Close the lower end of the worm's bore in an underwater gear case, and hold the worm's bearing there.

Measured from the case's outer face inward:
- The bore is 52 mm and has a chamfer at its mouth for an O-ring of 2 mm cord.
- The bearing's outer ring, 52 mm, ends at 24 mm. A shim 1 mm thick, 42 mm inside, lies on it.
- The worm's end stands 1 mm proud of the bearing and turns.
- Four M6 threads sit on a 68 mm circle.

Loads: 6.7 kN of thrust from the worm at a jam, outward through the outer ring. Oil inside, pond water at up to 10 m outside. The case is aluminium. 60 a year.

The thrust needs a short, stiff path to the screws. A spigot reaches 23 mm into the bore and presses on the shim, so the bearing's play is set by the shim and not by the lathe. It is turned 0.05 mm under the bearing's seat, and slides in.

The end is hollow, 42 mm across, so only the outer ring is touched and the worm's end turns free. The hollow is 18 mm deep and leaves a 13 mm floor against water and oil.

The flange is 80 mm across and 8 mm thick. Thrust on the spigot's rim and screws on 68 mm bend it with about 40 MPa. Each screw takes 1.7 kN. Its flat face closes over the O-ring in the case's chamfer, so the cap needs no groove.

I turn it from 6061-T6, the same metal family as the case, so the two make no galvanic pair. The stainless screws do make one with them, and the zinc anode on the case guards against it. I paint only the outside of the flange: a coat of 0.05 mm would add 0.1 mm to the spigot's diameter, and it would no longer slide in.

The part in CadQuery (millimetres):

```python
"""Blind cap."""

from math import cos, radians, sin
import cadquery as cq


def toward(start, length, angle):
    """The point at a length and an angle from a start, in a plane."""
    return start[0] + length * cos(radians(angle)), start[1] + length * sin(radians(angle))


def ring(diameter, count, first=0):
    """Points on a bolt circle."""
    return [toward((0, 0), diameter / 2, first + 360 * k / count) for k in range(count)]


PLATE = 8
CLEAR = {3: 3.2, 5: 5.5, 6: 6.6, 8: 9, 10: 11, 12: 13, 20: 21}
BEARING_D = 52
BEARING_W = 15
BEARING_SEAT = BEARING_D - 0.02
SHIM = 1
SLIP = 0.05
CASE_R = 81
WORM_BEARING = 42
CAP_BOLTS = ring(68, 4, 45)


def level(z):
    return cq.Workplane("XY", origin=(0, 0, z))


def worm_cap(shim):
    """A cap that locates a worm bearing; z is measured from the middle of the case."""
    seat = WORM_BEARING + BEARING_W + shim
    plate = level(CASE_R).circle(80 / 2).extrude(PLATE).faces(">Z").edges().chamfer(1)
    spigot = level(seat).circle((BEARING_SEAT - SLIP) / 2).extrude(CASE_R - seat)
    recess = level(seat).circle(42 / 2).extrude(CASE_R - 5 - seat)
    bolt_holes = level(CASE_R).pushPoints(CAP_BOLTS).circle(CLEAR[6] / 2).extrude(PLATE)
    return (
        plate.union(spigot)
        .cut(recess)
        .faces("<Z").edges().chamfer(0.5)
        .cut(bolt_holes)
    )


result = worm_cap(SHIM)
```
